- Frame of a linear module, bolted to a machine plate indoors. 300 a year.
- Datums: x from the drive end, y from the centreline, z from the underside.
- Rail: 15 wide, x 28 to 308, underside z 7, located at y +7.5; five M4 from x 48, pitch 60.
- Bearing blocks, 42 wide, stand at z 8. Drive: M4 at x 7 and 16.5, y ±17; 3 mm pins at x 21.5, y ±11. Far: M4 at x 315.5, y ±17; pins at x 329.5, y ±11, aligned at assembly.
- Machine plate: M5 from x 48, pitch 80, y ±28.5; 4 H7 at x 88 and 248, y 28.5.
- End covers at x 0 and 336: M4 at y ±28, z 6 and 29.
- Sensors, on the -y side: M3 slot nuts at z 20.5. Their 2 mm leads run outside, entering past x 280.
- Carriage: 42 wide above z 29.5, overhanging at z 53. The flange of its ball nut is 48 wide, z 33 to 63.
- Overrun: along x at z 48, 2.9 kN on the far block or 4 kN on the drive block.

Nearly everything this frame needs runs along its length, so I extrude it in 6063-T6 and mill only the underside, floor, rail seat, ends, lead entry and holes.

- **Floor, 8 mm.** It gives the block screws full threads, and the vice grips it instead of the thin walls. The rail seat is cut 1 mm into it, and its +y flank locates the rail.
- **Lower walls, 8 mm.** They hold the T-slot, a lipped groove for the leads and the upper end-screw ports, which come with the extrusion.
- **Upper walls, 2 mm.** They only shield the sides. They end at z 51, 2 mm under the carriage's overhang.
- **M5 threads, 6.5 mm deep.** Their drillings end at z 8, 2 mm below the lead groove.
- **Lead entry.** The slot through the wall is open to the far end, so leads with plugs on are laid in, not threaded.
- **Far pins.** Their holes are reamed through the block once it is aligned. Only then do rail and screw run parallel.

The model, in build123d:

```python
"""Base."""

from build123d import *

TAP_DRILL = {3: 2.5, 4: 3.3, 5: 4.2, 6: 5, 8: 7}
UNDER_TAP = 1.5  # drilled on past a blind thread
FLOOR_Z = 8
RAIL_Z = 7
WALL_Z = 51
BASE_L = 336
BASE_W = 66
TOP_W = 64  # over the upper walls
MOUTH_W = 54  # between the lips
INNER_W = 50  # between the lower walls
WALL_T = 2
LIP_T, LIP_BEVEL = 2.5, (1.8, 0.6)
SHOULDER_Z = 32.5  # where the lower wall ends
RIB_ZS = (40, 44)  # grooves that rib the upper walls
RIB_W, RIB_DEEP = 1.2, 0.5
CHANNEL_YS, CHANNEL_DEEP = ((4.5, 13.5), (20.5, 24.5)), 4  # reliefs in the underside
SLOT_Z = 20.5  # 5 mm T-slot for M3 profile nuts
SLOT_MOUTH, SLOT_W, SLOT_LIP, SLOT_DEEP = 5.2, 8.4, 1.8, 6.3
GROOVE_ZS, GROOVE_MOUTH, GROOVE_LIP, GROOVE_DEEP = (10, 14.5), 3.5, 1.2, 6.3  # the sensor leads lie behind its lip
LEAD_SLOT_X, LEAD_SLOT_Y, LEAD_SLOT_D = 288, -20.5, 16  # lets the leads in through the wall; open to the end, so they are laid, not threaded
RAIL_SEAT_YS = (-8.5, 7.5)  # the +y flank is the rail's datum
END_SCREWS = [(side * 28, z) for z in (6, 29) for side in (-1, 1)]  # M4 in both ends
END_THREAD, PORT_SLIT = 8, 1.7  # the upper two are extruded screw ports
MOUNT_Y, MOUNT_THREAD, MOUNT_DOWEL_DEEP = 28.5, 6.5, 6
MOUNT_HOLES = [(48 + 80 * k, side * MOUNT_Y) for k in range(4) for side in (-1, 1)]  # M5 from below
MOUNT_DOWELS = [(88, MOUNT_Y), (248, MOUNT_Y)]  # 4 H7
RAIL_X = 28
RAIL_L = 280
RAIL_HOLES = 5
RAIL_PITCH = 60
RAIL_SCREW_XS = [RAIL_X + RAIL_L / 2 + (k - RAIL_HOLES // 2) * RAIL_PITCH for k in range(RAIL_HOLES)]
TOOL_DOWEL_D = 4
BLOCK_SCREW_Y = 17
DOWEL_Y = 11
DOWEL_PRESS_D = 2.98  # tight in the base, a push fit in the blocks
DRIVE_BLOCK_X = 3
DRIVE_BLOCK_SCREW_XS, DRIVE_DOWEL_X = (4, 13.5), 18.5
FAR_BLOCK_X, FAR_BLOCK_L = 309.5, 12
HEEL_DOWEL_X = 20
DOWN = (Align.CENTER, Align.CENTER, Align.MAX)
TO_PX = Rot(0, 90, 0)
TO_NX = Rot(0, -90, 0)
TO_NZ = Rot(180, 0, 0)


def drilled(d, depth):
    """A hole down from each of the current locations."""
    Cylinder(d / 2, depth, align=DOWN, mode=Mode.SUBTRACT)


def tapped(d, depth, blind=True):
    drilled(d, depth)
    if blind:
        drilled(TAP_DRILL[d], depth + UNDER_TAP)


def reamed(d, depth):
    drilled(d, depth)
    drilled(d - 0.2, depth + 1)


def across(x, spots, way=TO_PX):
    """Places on a face square to x, from (y, z)."""
    return [Pos(x, y, z) * way for y, z in spots]


def base_section():
    """The base's finished section, without the rail's seat."""
    out, top, inner, lip = BASE_W / 2, TOP_W / 2, INNER_W / 2, MOUTH_W / 2
    with BuildSketch() as section:
        Polygon((0, 0), (out, 0), (out, SHOULDER_Z + 2), (top, SHOULDER_Z + 3), (top, WALL_Z - LIP_BEVEL[1]), (top - LIP_BEVEL[0], WALL_Z),
                (lip, WALL_Z), (lip, WALL_Z - LIP_T), (top - WALL_T, WALL_Z - LIP_T), (top - WALL_T, SHOULDER_Z + 3), (inner, SHOULDER_Z), (inner, FLOOR_Z), (0, FLOOR_Z), align=None)
        fillet(section.vertices().filter_by(lambda v: v.X > 1), 0.6)
        for near, far in CHANNEL_YS:
            with Locations(((near + far) / 2, 0)):
                RectangleRounded(far - near, 2 * CHANNEL_DEEP, 1, mode=Mode.SUBTRACT)
        with Locations(END_SCREWS[-1]):
            Circle(TAP_DRILL[4] / 2, mode=Mode.SUBTRACT)
            Rectangle(out - inner, PORT_SLIT, align=(Align.MAX, Align.CENTER), mode=Mode.SUBTRACT)
        with Locations((out, SLOT_Z)):
            Rectangle(2 * SLOT_DEEP, SLOT_MOUTH, mode=Mode.SUBTRACT)
        with Locations((out - (SLOT_LIP + SLOT_DEEP) / 2, SLOT_Z)):
            RectangleRounded(SLOT_DEEP - SLOT_LIP, SLOT_W, 0.4, mode=Mode.SUBTRACT)
        with Locations((out - GROOVE_DEEP, GROOVE_ZS[1])):
            Rectangle(GROOVE_DEEP, GROOVE_MOUTH, align=(Align.MIN, Align.MAX), mode=Mode.SUBTRACT)
            Rectangle(GROOVE_DEEP - GROOVE_LIP, GROOVE_ZS[1] - GROOVE_ZS[0], align=(Align.MIN, Align.MAX), mode=Mode.SUBTRACT)
        with Locations(*[(top, z) for z in RIB_ZS]):
            Polygon((0, -RIB_W / 2), (0, RIB_W / 2), (-RIB_DEEP, 0), align=None, mode=Mode.SUBTRACT)
        mirror(about=Plane.YZ)
    return section.sketch


def base_tapped_holes():
    drive = [(DRIVE_BLOCK_X + x, side * BLOCK_SCREW_Y) for x in DRIVE_BLOCK_SCREW_XS for side in (-1, 1)]
    far = [(FAR_BLOCK_X + FAR_BLOCK_L / 2, side * BLOCK_SCREW_Y) for side in (-1, 1)]
    return drive + far


def base_dowels():
    return [(x, side * DOWEL_Y) for x in (DRIVE_BLOCK_X + DRIVE_DOWEL_X, FAR_BLOCK_X + HEEL_DOWEL_X) for side in (-1, 1)]


with BuildPart() as base:
    extrude(Plane.YZ * base_section(), amount=BASE_L, dir=(1, 0, 0))
    with Locations((0, RAIL_SEAT_YS[0], RAIL_Z)):
        Box(BASE_L, RAIL_SEAT_YS[1] - RAIL_SEAT_YS[0], FLOOR_Z - RAIL_Z, align=Align.MIN, mode=Mode.SUBTRACT)
    with Locations(*[(x, y, FLOOR_Z) for x, y in base_tapped_holes() + [(x, 0) for x in RAIL_SCREW_XS]]):
        tapped(4, FLOOR_Z, blind=False)
    with Locations(*[(x, y, FLOOR_Z) for x, y in base_dowels()]):
        drilled(DOWEL_PRESS_D, FLOOR_Z)
    with Locations(*[Pos(x, y, 0) * TO_NZ for x, y in MOUNT_HOLES]):
        tapped(5, MOUNT_THREAD)
    with Locations(*[Pos(x, y, 0) * TO_NZ for x, y in MOUNT_DOWELS]):
        reamed(TOOL_DOWEL_D, MOUNT_DOWEL_DEEP)
    with Locations(*across(0, END_SCREWS, TO_NX), *across(BASE_L, END_SCREWS)):
        tapped(4, END_THREAD)
    with BuildSketch(Plane.XY.offset(GROOVE_ZS[0])):
        SlotCenterPoint((BASE_L, LEAD_SLOT_Y), (LEAD_SLOT_X, LEAD_SLOT_Y), LEAD_SLOT_D)
    extrude(amount=GROOVE_ZS[1] - GROOVE_ZS[0], mode=Mode.SUBTRACT)

result = base.part
```
